We need the body of an indoor wall box for a 100 A house load center. It carries everything inside and takes 1/2 to 2 inch conduit (UL 50 openings) through its back and both sides. Measure x from the centre line, y from the lower end, z from the wall.

- Stud bay: 368 mm wide, 102 mm deep.
- End walls: 359 mm wide, 1.5 mm thick, outer faces at y = 0 and 610, front at z = 98. Their flanges lap 12 mm inside.
- Existing cover: screws at x = ±174.3, y = 33 and 577.
- Base and main breaker: M4 screws at x = 0, y = 99.6, 276.5 and 468.
- Earth bar, in electrical contact: M4 at x = -162, y = 297.3 and 487.8.
- Bonding screw: M6 at x = 120, y = 403.5.

The finished panel weighs up to 10 kg and hangs on 6 mm screws. Volume is 100,000 a year.

One sheet of 1.5 mm DC01 steel, stamped and then bent, makes the back, sides and front flanges, so only the end walls need welding. At 362 mm wide it leaves 3 mm on each side in the stud bay.

The front flanges are 13 mm wide and carry the cover's screw holes. Flat sheet would give the M4 and M6 screws only 1.5 mm of thread. Drawn collars add 1.4 mm and make it 2.9 mm.

Each knockout ring is lanced through and hangs on one tie, so the electrician can remove rings one at a time up to the conduit's size. The tie of the 62.7 mm ring is 10.3 mm wide and may be hard to break, so its breaking force has yet to be tested.

Keyholes have a 13 mm eye and a 7 mm slot. Hung on one screw, the edge sees 98 N / (6 x 1.5) = 11 MPa.

Powder coat follows welding. The threads and the earth bar's seat stay bare to conduct.

The part in CadQuery (millimetres):

```python
"""Box."""

from math import cos, radians, sqrt
import cadquery as cq

SIDES = -1, 1
WIDTH, HEIGHT, DEPTH, SHEET = 362, 610, 98, 1.5
FLANGE = 13
FLANGE_SPAN = (17, 582)
COVER_HOLE, COVER_SCREWS = 4.2, [(s * 174.3, y) for s in SIDES for y in (33, 577)]
WALL_HOLE, WALL_HOLES = 8, [(s * x, y) for s in SIDES for x, y in ((57, 544), (69.5, 66))]
KEY_EYE, KEY_SLOT, KEYHOLES = 13, 7, [(560, 569.5), (50, 40.5)]
SPARE_HOLES = [(162, y, 4.3) for y in (487, 364, 312, 297.5, 246, 122.5)] + [(-162, 246, 4.3), (-162, 122.5, 4.3), (120, 378, 6), (120, 328, 6)]
EMBOSSES = [((s * 89.5, y), (8, 3, 1)) for s in SIDES for y in (16.2, 593.8)] + [((105, 494.5), (75, 23, 0.3))]  # end wall stops, label pad
COLLAR = 1.4  # height of the drawn and tapped collars
KO_HALF = (22.2,)
KO_1 = (34.9, 28.2, 22.2)
KO_2 = (62.7, 50, 43.7, 34.9, 22.2)
KO_TILT, KO_TIE, KO_CUT = 1.2, 20, 0.07  # degrees of tilt, degrees of the tie, half the cut's width
KO_BEND = radians(KO_TILT) * 1.4 * SHEET
BACK_KOS = [(s * x, HEIGHT / 2 + e * y, rings) for s in SIDES for e in SIDES for x, y, rings in ((132.3, 249.3, KO_2), (66.2, 267, KO_1))]
SIDE_KOS = [(HEIGHT / 2 + e * y, z, rings) for e in SIDES  # in front of the ground bar
            for y, z, rings in ((253, 48, KO_2), (165, 52, KO_1), (120, 42, KO_HALF), (120, 74, KO_HALF), (85, 42, KO_HALF))]
BASE_SCREWS = [(0, 99.6), (0, 276.5)]
HOLD_DOWN = (0, 468)  # the top screw holds the main breaker too
PITCH = 25.4
STRAP_Y = 403.5
BOND_X = 120
WAY_PITCH = 3 * PITCH / 8
GROUND_X = -162
GROUND_PLACES = [516.4 - WAY_PITCH * i for i in range(26)]
GROUND_FIXINGS = (GROUND_PLACES[3], GROUND_PLACES[23])


def turn(angle):
    return cq.Location((0, 0, 0), (0, 0, 1), angle)


def hinges(rings):
    """Diameter, side of the tie and tilt of each ring; the centre hangs from the far side, so that a blow on it spares the rings."""
    return [(d, 0, KO_TILT * (-1) ** n) for n, d in enumerate(rings[:-1])] + [(rings[-1], 180, KO_TILT)]


def tie_line(d, edge):
    """Half the length of the tie's line and its y, at the inner (-1) or outer (+1) edge of a ring's cut."""
    y = -d / 2 * cos(radians(KO_TIE / 2)) - edge * KO_BEND / 2
    return sqrt((d / 2 + edge * KO_CUT) ** 2 - y**2), y


def lanced(d, edge):
    """The sheet within the inner (-1) or outer (+1) edge of a ring's cut, closed by its tie."""
    x, y = tie_line(d, edge)
    return (
        cq.Workplane("XY")
        .moveTo(x, y)
        .threePointArc((0, d / 2 + edge * KO_CUT), (-x, y))
        .close()
        .extrude(SHEET)
        .val()
    )


def slug(rings):
    place = cq.Location()
    part = cq.Workplane("XY")
    for n, (d, side, tilt) in enumerate(hinges(rings)):
        place = place * turn(side)
        if n:
            part = part.cut(lanced(d, 1).moved(place))
        x, y = tie_line(d, -1)
        y -= KO_BEND
        z = 2 * SHEET if tilt > 0 else -SHEET
        tie = (
            cq.Workplane("XZ", origin=(0, y, 0))
            .moveTo(0, SHEET / 2)
            .rect(2 * x, SHEET)
            .revolve(KO_TILT, (0, z), (tilt, z))
        )
        part = part.union(tie.val().moved(place))
        place = place * cq.Location((0, y, z), (1, 0, 0), tilt) * cq.Location((0, -y - KO_BEND, -z))
        part = part.union(lanced(d, -1).moved(place))
    return part.val()


SLUGS = {rings: slug(rings) for rings in (KO_HALF, KO_1, KO_2)}


def shear_knockouts(body, places):
    cuts = [lanced(rings[0], 1).moved(place * turn(hinges(rings)[0][1])) for place, rings in places]
    slugs = [SLUGS[rings].moved(place) for place, rings in places]
    return body.cut(cq.Workplane("XY").newObject(cuts)).union(cq.Workplane("XY").newObject(slugs))


BOX_COLLARS = [(x, y, 4) for x, y in BASE_SCREWS + [HOLD_DOWN]] + [(GROUND_X, y, 4) for y in GROUND_FIXINGS] + [(BOND_X, STRAP_Y, 6)]

tip = WIDTH / 2 - FLANGE
length = HEIGHT - 2 * SHEET
low = (True, False, False)

# the bent sheet, open at the front between the flanges
inside = (
    cq.Workplane("XY", origin=(0, SHEET, SHEET))
    .box(WIDTH - 2 * SHEET, length, DEPTH - 2 * SHEET, centered=low)
    .edges("|Y")
    .fillet(SHEET)
)
mouth = cq.Workplane("XY", origin=(0, 0, DEPTH - 2 * SHEET)).box(2 * tip, HEIGHT, 2 * SHEET, centered=low)
box = (
    cq.Workplane("XY", origin=(0, SHEET, 0))
    .box(WIDTH, length, DEPTH, centered=low)
    .edges("|Y")
    .fillet(2 * SHEET)
    .cut(inside)
    .cut(mouth)
)
for y0, y1 in ((0, FLANGE_SPAN[0]), (FLANGE_SPAN[1], HEIGHT)):  # the flanges stop short of the end walls
    box = box.cut(
        cq.Workplane("XY", origin=(0, y0, DEPTH - 3 * SHEET)).box(2 * WIDTH, y1 - y0, 3 * SHEET, centered=low)
    )

# knockouts; the rings' ties face the nearer end on the back, and the back on the sides
box = shear_knockouts(box, [(cq.Location((x, y, 0)) * turn(180 if y > HEIGHT / 2 else 0), rings) for x, y, rings in BACK_KOS])
for s in SIDES:
    wall = cq.Location(cq.Plane(origin=(s * WIDTH / 2, 0, 0), xDir=(0, -s, 0), normal=(-s, 0, 0)))
    box = shear_knockouts(box, [(wall * cq.Location((-s * y, z, 0)), rings) for y, z, rings in SIDE_KOS])

for (x, y), (l, w, h) in EMBOSSES:
    emboss = cq.Workplane("XY", origin=(x, y, 0)).rect(l + 2 * h, w + 2 * h).extrude(h, taper=45)
    box = box.union(emboss.translate((0, 0, SHEET))).cut(emboss)

for x, y, d in BOX_COLLARS:
    box = box.union(cq.Workplane("XY", origin=(x, y, SHEET)).circle((d + SHEET) / 2).extrude(COLLAR))

holes = cq.Workplane("XY")
for x, y, d in BOX_COLLARS + SPARE_HOLES + [(x, y, WALL_HOLE) for x, y in WALL_HOLES]:
    holes = holes.moveTo(x, y).circle(d / 2)
box = box.cut(holes.extrude(SHEET + COLLAR))

for eye, end in KEYHOLES:
    box = box.cut(
        cq.Workplane("XY")
        .moveTo(0, eye)
        .circle(KEY_EYE / 2)
        .extrude(SHEET + COLLAR)
        .moveTo(0, (eye + end) / 2)
        .slot2D(abs(end - eye) + KEY_SLOT, KEY_SLOT, 90)
        .extrude(SHEET + COLLAR)
    )

flange_plane = cq.Workplane("XY", origin=(0, 0, DEPTH - 2 * SHEET))
for s in SIDES:
    for e, y in zip(SIDES[::-1], FLANGE_SPAN):  # clipped corners
        corner = [(s * (tip - 1), y + 3 * e), (s * (tip - 1), y - e), (s * (tip + 3), y - e)]
        box = box.cut(
            cq.Workplane("XY", origin=(0, 0, DEPTH - 2 * SHEET)).polyline(corner).close().extrude(2 * SHEET)
        )
box = box.cut(flange_plane.pushPoints(COVER_SCREWS).circle(COVER_HOLE / 2).extrude(2 * SHEET))

result = box
```
